Shaft of a 750 W servo motor: 7.2 N·m peak, 4500 rpm. At the key it takes 392 N sideways, plus 147 N along the axis. z in mm, rearward from the mounting face.

- Coupling: 19 h6 from z -40 to -7.5; key 6 x 6 x 25 centred at -25.5, 3.5 deep; M5, 20 deep, in the end.
- Oil seal for 20 h11, lips at -5.1 and -1.2.
- Front bearing 20 x 14 from 2.3, fixed both ways, with a 1.2 retaining ring before it. It is fitted from the front end.
- Rotor cores, bore 22 H7, from 20 to 56, fitted from the rear and held by friction.
- Rear bearing 15 x 11 from 56.6.
- Encoder hub: bore 6, from 68.1 to 74, axial M3 screw, 2 mm pin at radius 5.2, 3.5 deep.
- 12,000 a year.

Diameters step up from both ends to a 26 mm collar between front bearing and cores, so everything slides on from its own side. It is turned from C45 bar and ground between its centres, with run-out grooves for the wheel.

Bending is worst at the front bearing: 392 N × 34.8 mm on 20 mm gives 17 MPa, so plain C45 is ample.

The core seat is ground to 22.04 mm, js5. At its smallest, in the largest 22 H7 bore, it is still 0.014 mm tight, which holds roughly 100 N·m by friction.

The seal's land is 19.95 mm, inside h11 but smaller than the bearing's bore. The bearing therefore passes over it without scoring the lips' tracks. Above 4 m/s a lip seal needs 55 HRC under it; this one runs at 4.7 m/s, and plain C45 stays below 25 HRC. So the land is induction hardened to at least 55 HRC, from z -6.5 to -0.5, before it is ground, and the hard layer is still at least 0.5 mm deep afterwards. The hardness may fade out across the grooves on either side, where bending is only about 16 MPa at most. Its wear still has to be tested.

The keyway is 5.97 mm wide, so the key is pressed in and stays put.

CAD program (FreeCAD, mm):

```python
"""Shaft."""

import math

import FreeCAD as App
import Part
from FreeCAD import Vector

OUTPUT_D, TIP_Z, OUTPUT_END_Z = 18.99, -40, -7.5
KEY_W, KEY_L, KEYWAY_DEPTH, KEY_Z = 6, 25, 3.5, -25.5
KEYWAY_W = KEY_W - 0.03  # P9
TIP_THREAD, TIP_THREAD_DEPTH = 5, 20
LEAD_IN = 0.5
CLOCK_PIN_D = 2
PIN_GRIP = 0.02  # holes for pressed pins are reamed so much under size
FRONT_BEARING, FRONT_BEARING_Z = (20, 47, 14, 28.6), 2.3
REAR_BEARING, REAR_BEARING_Z = (15, 35, 11, 21.4), 56.6
FRONT_BEARING_END_Z = FRONT_BEARING_Z + FRONT_BEARING[2]
FRONT_JOURNAL_D, REAR_JOURNAL_D = FRONT_BEARING[0] + 0.01, REAR_BEARING[0] + 0.01  # drawn to 0.01; grind to k5: 20.002 to 20.011, and 15.001 to 15.009
SEAL_LAND_D, SEAL_LAND_END_Z = FRONT_BEARING[0] - 0.05, -0.5  # within 20 h11, DIN 3760; the bearing passes over the lips' tracks without touching them; induction harden to 55 HRC or more, then grind
SHAFT_RING_GROOVE = (19, 1.3)
SHEETS = 72
SHEET_T = 0.5
STACK_Z = 20
STACK = SHEETS * SHEET_T
STACK_END_Z = STACK_Z + STACK
CORE_BORE = 22
CORE_SEAT_D, COLLAR_D, REAR_SHOULDER_D = CORE_BORE + 0.04, 26, 20  # the cores' seat is 22 H7/s5, and carries the whole torque
STUB_D, STUB_Z, STUB_END_Z, STUB_THREAD_DEPTH = 5.99, 68.1, 74, 8
HUB_PIN_AT, HUB_PIN_DEPTH = 5.2, 3.5
SCREW_D = 3


def turned(*points):
    """A half section of (radius, z) points, revolved about Z."""
    corners = [Vector(r, 0, z) for r, z in points]
    section = Part.Face(Part.makePolygon(corners + corners[:1]))
    return section.revolve(Vector(0, 0, 0), Vector(0, 0, 1), 360)


def ring(outside, bore, z0, z1):
    return turned((bore / 2, z0), (outside / 2, z0), (outside / 2, z1), (bore / 2, z1))


def centred_hole(d, centre_d, depth, z, direction):
    """A hole on the Z axis with a 60 degree centre at its mouth."""
    mouth = Vector(0, 0, z)
    hole = Part.makeCylinder(d / 2, depth, mouth, direction)
    centre = Part.makeCone(centre_d / 2, 0, centre_d / 2 / math.tan(math.radians(30)), mouth, direction)
    return hole.fuse(centre)


SHAFT_PROFILE = [  # (diameter, z) from the tip to the stub
    (OUTPUT_D - 2, TIP_Z), (OUTPUT_D, TIP_Z + 1), (OUTPUT_D, OUTPUT_END_Z), (SEAL_LAND_D, OUTPUT_END_Z + 1), (SEAL_LAND_D, SEAL_LAND_END_Z),
    (FRONT_JOURNAL_D, SEAL_LAND_END_Z + 0.8), (FRONT_JOURNAL_D, FRONT_BEARING_END_Z),
    (COLLAR_D, FRONT_BEARING_END_Z), (COLLAR_D, STACK_Z), (CORE_SEAT_D, STACK_Z), (CORE_SEAT_D, STACK_END_Z - 1), (REAR_SHOULDER_D + 1, STACK_END_Z),
    (REAR_SHOULDER_D, REAR_BEARING_Z), (REAR_JOURNAL_D, REAR_BEARING_Z), (REAR_JOURNAL_D, STUB_Z - LEAD_IN), (REAR_JOURNAL_D - 2 * LEAD_IN, STUB_Z),
    (STUB_D, STUB_Z), (STUB_D, STUB_END_Z - LEAD_IN), (STUB_D - 2 * LEAD_IN, STUB_END_Z)]
RELIEF_W, RELIEF_DEPTH = 1.5, 0.25  # run-outs for the grinding wheel
SHAFT_GROOVES = [  # (diameter at the root, z from, z to)
    (SHAFT_RING_GROOVE[0], FRONT_BEARING_Z - SHAFT_RING_GROOVE[1], FRONT_BEARING_Z),
    (FRONT_BEARING[0] - 2 * RELIEF_DEPTH, FRONT_BEARING_END_Z - RELIEF_W, FRONT_BEARING_END_Z),
    (CORE_BORE - 2 * RELIEF_DEPTH, STACK_Z, STACK_Z + RELIEF_W),
    (REAR_BEARING[0] - 2 * RELIEF_DEPTH, REAR_BEARING_Z, REAR_BEARING_Z + RELIEF_W),
    (OUTPUT_D - 2 * RELIEF_DEPTH, OUTPUT_END_Z - RELIEF_W, OUTPUT_END_Z)]
TIP_CENTRE_D, STUB_CENTRE_D = 8, 4  # 60 degree centres

shaft = turned((0, TIP_Z), *[(d / 2, z) for d, z in SHAFT_PROFILE], (0, STUB_END_Z))
for root, z0, z1 in SHAFT_GROOVES:
    shaft = shaft.cut(ring(COLLAR_D, root, z0, z1))
shaft = shaft.cut(centred_hole(TIP_THREAD, TIP_CENTRE_D, TIP_THREAD_DEPTH, TIP_Z, Vector(0, 0, 1)))
shaft = shaft.cut(centred_hole(SCREW_D, STUB_CENTRE_D, STUB_THREAD_DEPTH, STUB_END_Z, Vector(0, 0, -1)))
shaft = shaft.cut(Part.makeCylinder((CLOCK_PIN_D - PIN_GRIP) / 2, HUB_PIN_DEPTH, Vector(HUB_PIN_AT, 0, STUB_Z), Vector(0, 0, -1)))

floor_x = OUTPUT_D / 2 - KEYWAY_DEPTH
r = KEYWAY_W / 2
low_z, high_z = KEY_Z - KEY_L / 2 + r, KEY_Z + KEY_L / 2 - r
a, b = Vector(floor_x, r, low_z), Vector(floor_x, r, high_z)
c, d = Vector(floor_x, -r, high_z), Vector(floor_x, -r, low_z)
slot = Part.Wire([
    Part.LineSegment(a, b).toShape(),
    Part.Arc(b, Vector(floor_x, 0, high_z + r), c).toShape(),
    Part.LineSegment(c, d).toShape(),
    Part.Arc(d, Vector(floor_x, 0, low_z - r), a).toShape()])
shaft = shaft.cut(Part.Face(slot).extrude(Vector(KEY_W, 0, 0)))

result = shaft.removeSplitter()
Part.show(result)
```
